We need a housing behind a robot's turret, where a 28 mm cable bundle rises and parts. It turns with the turret in a dusty weld shop; 300 a year. Coordinates run from the waist axis, x rearward, z from the floor.

- Turret ring at z 181: M6 threads at (88, ±98) and (124, ±56), 6 mm pins at (106, ±78), the one at y 78 a diamond pin relieved along y.
- The bundle rises at (112, 0). Its clamp needs an M5 thread at x 90, z 196, in a face at y 16.3 looking to −y. Plugs of 29 × 34 pass the floor beside cables.
- Two motors' leads leave forward at y ±74, z 236, in oval grommets 14 × 32 for a 7 mm wall.
- A harness leaves toward +y at x 105, z 218, in a 38 mm bush.
- A zero gauge stands at z 193 beside a 6 mm vertical pin at (182, −101), on four M4 screws at x 157 and 168, y −100 and −110.
- A flat lid closes the top at z 254; a plate closes the side at y −138. A hood stands on the lid, and its M5 screws go through at (75, −126), (135, −126), (75, −92) and (135, −98).

Stay behind x 60 and within 250 mm of the axis.

The shape is a deep tray with bosses, a post and a ledge, so I cast it in A356 in sand, rim down, with a core for the inside and a second one outside, above the ledge, which would else lock the pattern in the sand. Folded sheet would need each of those welded on. Walls are 5 mm with 1° of draft, and the floor is 6 mm.

The floor opening is 44 × 63.5 mm, so the plugs pass one by one beside the other leads. A post up to z 204 carries the clamp's thread. The side at y −138 is notched down to z 190, so a driver reaches that screw before the plate goes on. This wall is 12 mm thick, for M5 threads 10 mm deep.

The motor leads lie in notches open to the top, so they go in with their plugs on, and the lid shuts them. The front wall is thicker there to suit the grommets, but only its outer face has draft: it measures 6.9 mm at their tops and 6.4 mm at their feet, so their 7 mm grooves sit a little loose. Their round tops also leave gaps up to 3.3 mm high under the lid, and two leads of 7 and 5 mm don't fill a grommet's 8 × 26 mm opening. Dust would get in at all three, so I close them with neutral-cure silicone sealant, a paste that fills such gaps and doesn't attack the aluminium. A bead goes into each notch before its grommet; once the leads lie in place, more is pressed in round them and over the grommets' tops, just before the lid goes on. Whoever takes the lid off later must cut this sealant and renew it. Bosses, 14 mm across at the floor, take the lid's and the hood's M5 screws. A ledge at z 193 carries the gauge and its pin hole. Seats are milled and the rest is painted.

The model, in build123d:

```python
"""Cable box."""

import math
from typing import NamedTuple
from build123d import *

PITCH = {2.5: 0.45, 3: 0.5, 4: 0.7, 5: 0.8, 6: 1, 8: 1.25, 10: 1.5, 12: 1.75}
CLEAR = {3: 3.4, 4: 4.5, 5: 5.5, 6: 6.6, 8: 9, 10: 11}
HEAD = {3: 5.5, 4: 7, 5: 8.5, 6: 10, 8: 13, 10: 16}
LINK_DOWEL, ZERO_PIN = (6, 16), 6  # diameter and length of the pins in the turret ring; diameter of the pin at the waist's zero
HEAD_FACE = 1  # depth of the spot face under a screw's head on a cast skin
TRUNK_AT = (112, 48)
WAIST_ZERO = (182, -101)
HARNESS = 22
TRUNK = 28
TRUNK_CLIP = (TRUNK, 22)
CLIP_BAND = 2.3
RING = 304
RING_TOP = 181
FLOOR_SLOT = (86, 130, -48, 15.5)
CABLE_BOX, CABLE_LOBE, CABLE_TOP, CABLE_WALL = (68, 142, -138, 164), (214, 92, 58), 254, 5
CABLE_FEET, CABLE_DOWELS = ((88, -98), (88, 98), (124, -56), (124, 56)), ((106, -78), (106, 78))
LID_SCREWS = ((75, 157), (135, 157), (75, 92), (137, 104), (182, 78), (206, 0), (182, -78))
HOOD_SCREWS = ((75, -126), (135, -126), (75, -92), (135, -98))
DUCT_SCREWS, DUCT_NOTCH, HARNESS_OUT = ((75, 135), (192, 228)), (84, 124, 190), (105, 218)
CABLE_LEDGE, TRUNK_POST, TRUNK_CLIP_Z = (198, -116, 193), (82, 128, 30, 204), 196
HARNESS_BUSH = (HARNESS, 38, 41, 5.5)
LEAD_GROMMET, LEAD_GROMMETS = (14, 18, 7), (74, 236)  # width, straight length, wall; the motor leads' ways through the front wall


def point(way, level, pair):
    """The point at that level on the axis of way; pair gives the other two coordinates."""
    xyz = list(pair)
    xyz.insert("XYZ".index(way[-1]), level)
    return Vector(*xyz)


def direction(way):
    return point(way, -1 if way[0] == "-" else 1, (0, 0))


def at(way, level, pair=(0, 0), spin=0):
    """A place whose z points that way."""
    return Plane(point(way, level, pair), x_dir=(0, 1, 0) if way[-1] == "X" else (1, 0, 0), z_dir=direction(way)).location * Rot(0, 0, spin)


def outline(*points, radius=0):
    """A polygon; a third number on a point rounds that corner."""
    with BuildSketch() as sketch:
        turn = sum(a[0] * b[1] - a[1] * b[0] for a, b in zip(points, points[1:] + points[:1]))
        Polygon(*[p[:2] for p in points[::1 if turn > 0 else -1]], align=None)
        for p in points:
            if r := p[2] if len(p) > 2 else radius:
                fillet(sketch.vertices().sort_by_distance((*p[:2], 0))[0], r)
    return sketch.face()


def oblong(u0, u1, v0, v1, radius=0):
    return outline((u0, v0), (u1, v0), (u1, v1), (u0, v1), radius=radius)


def stadium(a, b, width):
    with BuildSketch() as sketch:
        with Locations(Location(((a[0] + b[0]) / 2, (a[1] + b[1]) / 2), math.degrees(math.atan2(b[1] - a[1], b[0] - a[0])))):
            SlotCenterToCenter(math.dist(a, b), width)
    return sketch.face()


def laid(axis, level, face):
    return {"X": Plane.YZ.offset(level), "Y": Plane.XZ.offset(-level), "Z": Plane.XY.offset(level)}[axis].location * face


def slab(axis, start, end, face, mode=Mode.ADD, draft=0, rounds=0):
    """Extrudes a face along an axis from start to end; it narrows by draft, and rounds is the radius of its far rim."""
    face = laid(axis, start, face)
    way = direction(axis) * math.copysign(1, end - start)
    face = face if face.normal_at().dot(way) > 0 else -face
    solid = Solid.extrude_taper(face, way * abs(end - start), draft) if draft else Solid.extrude(face, way * abs(end - start))
    add(solid.fillet(rounds, solid.faces().sort_by(Axis((0, 0, 0), way))[-1].edges()) if rounds else solid, mode=mode)


def rod(axis, start, end, diameter, *centres, mode=Mode.ADD, draft=0):
    """Cylinders along an axis from start to end, or cones that narrow by draft."""
    length, foot = abs(end - start), (Align.CENTER, Align.CENTER, Align.MIN)
    with Locations(*[at("+-"[end < start] + axis, start, c) for c in centres or [(0, 0)]]):
        if draft:
            Cone(diameter / 2, diameter / 2 - length * math.tan(math.radians(draft)), length, align=foot, mode=mode)
        else:
            Cylinder(diameter / 2, length, align=foot, mode=mode)


def chamfered(profile):
    """A closed profile of (diameter, z) as (radius, z); a third number on a point chamfers that corner."""
    flat, out = [Vector(p[0] / 2, p[1]) for p in profile], []
    for k, p in enumerate(profile):
        out += [flat[k] + (flat[j % len(flat)] - flat[k]).normalized() * p[2] for j in (k - 1, k + 1)] if len(p) > 2 else [flat[k]]
    return [(v.X, v.Y) for v in out]


def turn(profile, place=Location(), mode=Mode.ADD):
    """Revolves a closed profile of (diameter, z) about the z of place."""
    add(place * Solid.revolve(laid("Y", 0, outline(*chamfered(profile))), 360, Axis.Z), mode=mode)


class Holes(NamedTuple):
    """A pattern of holes in a face that looks that way."""
    name: str
    way: str
    level: float
    spots: list
    d: float
    depth: float
    kind: str = "drill"
    through: bool = False
    sunk: tuple = ()  # diameter and depth of a counterbore
    pitch: float = 0

    def places(self, lift=0):
        return [at(self.way, self.level, p) * Pos(0, 0, lift - (self.sunk[1] if self.sunk else 0)) for p in self.spots]


def tapped(name, way, level, spots, m, depth, through=False, pitch=0):
    return Holes(name, way, level, spots, m, depth, "tap", through, (), pitch or PITCH[m])


def clear(name, way, level, spots, m, depth, sunk=0):
    return Holes(name, way, level, spots, CLEAR[m], depth, "drill", True, (HEAD[m] + 1, sunk) if sunk else ())


def reamed(name, way, level, spots, d, depth, through=False):
    return Holes(name, way, level, spots, d, depth, "ream", through)


def run_out(holes):
    """How much deeper than its thread or reamed length a blind hole is drilled."""
    return {"tap": 3 * holes.pitch, "ream": 1.5}.get(holes.kind, 0)


def drill(*patterns):
    for h in patterns:
        with Locations(*[at(h.way, h.level, p) for p in h.spots]):
            top = (Align.CENTER, Align.CENTER, Align.MAX)
            core, deep = h.d - (h.pitch or 0.2 * (h.kind == "ream")), h.depth + run_out(h)
            tip = [(h.d, -h.depth), (0, -h.depth)] if h.through else [(h.d, -h.depth)] * (core < h.d) + [(core, -h.depth)] * (core < h.d) + [(core, -deep), (0, -deep - 0.18 * core)]
            mouth = [(h.sunk[0], 0), (h.sunk[0], -h.sunk[1]), (h.d, -h.sunk[1])] if h.sunk else [(h.d, 0)]
            turn([(0, 0), *mouth, *tip], mode=Mode.SUBTRACT)


DUCT_SPOTS = [(x, z) for x in DUCT_SCREWS[0] for z in DUCT_SCREWS[1]]
CABLE_FLOOR = RING_TOP + CABLE_WALL + 1
TRUNK_LIFT = TRUNK / 2 + CLIP_BAND
BOX_FEET = clear("feet", "+Z", CABLE_FLOOR, CABLE_FEET, 6, CABLE_FLOOR - RING_TOP, HEAD_FACE)
POST_SCREW = tapped("trunk clip", "-Y", TRUNK_LIFT, [(TRUNK_AT[0] - TRUNK_CLIP[1], TRUNK_CLIP_Z)], 5, 9.5)  # driven through the duct's notch
CABLE_BOX_HOLES = [BOX_FEET, tapped("lid screws", "+Z", CABLE_TOP, [*LID_SCREWS, *HOOD_SCREWS], 5, 12), tapped("duct plate screws", "-Y", CABLE_BOX[2], DUCT_SPOTS, 5, 10),
                   reamed("dowels", "-Z", RING_TOP, CABLE_DOWELS, LINK_DOWEL[0], CABLE_FLOOR - RING_TOP, True), reamed("zero pin", "-Z", RING_TOP, [WAIST_ZERO], ZERO_PIN, CABLE_LEDGE[2] - RING_TOP, True),
                   tapped("zero gauge", "+Z", CABLE_LEDGE[2], [(157, -100), (157, -110), (168, -100), (168, -110)], 4, 6), POST_SCREW, Holes("harness way", "+Y", CABLE_BOX[3] + 1, [HARNESS_OUT], HARNESS_BUSH[1], 12, through=True)]


def cable_box_plan(inset=0, near=0):
    (x0, x1, y0, y1), (back, side, corner), i = CABLE_BOX, CABLE_LOBE, inset
    return outline((x0 + i, y0 + near, 3 * bool(i)), (x1 - i, y0 + near, 3 * bool(i)), (x1 - i, -side + i, 6), (back - i, -side + i, corner - i), (back - i, side - i, corner - i), (x1 - i, side - i, 6), (x1 - i, y1 - i, 8 - i), (x0 + i, y1 - i, 8 - i))


def cable_box_skin(stock=0):
    with BuildPart() as skin:
        slab("Z", CABLE_TOP + 3, RING_TOP - 3, cable_box_plan(near=-8), draft=1)
        slab("X", 0, RING, outline((CABLE_BOX[2] - stock, RING_TOP - stock), (RING, RING_TOP - stock), (RING, CABLE_TOP + stock), (CABLE_BOX[2] - 1.7 * stock, CABLE_TOP + stock)), Mode.INTERSECT)
    return skin.part


def cable_ledge(top, bottom):
    """The zero gauge's ledge between two levels."""
    with BuildPart() as ledge:
        slab("Z", CABLE_TOP + 3, RING_TOP - 3, oblong(CABLE_BOX[1] - 4, CABLE_LEDGE[0] + 1, CABLE_LEDGE[1] - 1, -CABLE_LOBE[1] + 50, 6), draft=1)
        slab("Z", top, bottom, oblong(0, RING, -RING, 0), Mode.INTERSECT)
    return ledge.part


def cable_box_room():
    top = CABLE_TOP + 3
    with BuildPart() as room:
        slab("Z", top, CABLE_FLOOR, cable_box_plan(CABLE_WALL, 12), draft=1, rounds=3)
        rod("Z", CABLE_FLOOR, top, 14, *LID_SCREWS, *HOOD_SCREWS, mode=Mode.SUBTRACT, draft=1)
        slab("Z", CABLE_FLOOR, TRUNK_POST[3], oblong(*TRUNK_POST[:2], TRUNK_LIFT, TRUNK_POST[2], 2), Mode.SUBTRACT)
        slab("Y", CABLE_BOX[2] - 10, CABLE_BOX[2] + 16, outline((DUCT_NOTCH[0] - 2, top), (DUCT_NOTCH[0], DUCT_NOTCH[2], 6), (DUCT_NOTCH[1], DUCT_NOTCH[2], 6), (DUCT_NOTCH[1] + 2, top)))
        for y in (-LEAD_GROMMETS[0], LEAD_GROMMETS[0]):  # the leads are laid in from above, and the lid closes the notches, with silicone sealant round the leads and grommets
            slab("Z", CABLE_FLOOR, top, oblong(CABLE_BOX[0], CABLE_BOX[0] + LEAD_GROMMET[2], y - LEAD_GROMMET[0], y + LEAD_GROMMET[0]), Mode.SUBTRACT)
            slab("X", CABLE_BOX[0] - 2, CABLE_BOX[0] + 8, stadium((y, LEAD_GROMMETS[1] - LEAD_GROMMET[1] / 2), (y, top), LEAD_GROMMET[0]))
        slab("Z", RING_TOP - 4, CABLE_FLOOR + 1, oblong(*FLOOR_SLOT, 10), draft=-2)
    return room.part


def shell(skin, room, *holes):
    with BuildPart() as piece:
        add(skin)
        add(room, mode=Mode.SUBTRACT)
        drill(*holes)
    return piece.part


result = shell([cable_box_skin(), cable_ledge(CABLE_LEDGE[2], RING_TOP)], cable_box_room(), *CABLE_BOX_HOLES)
```
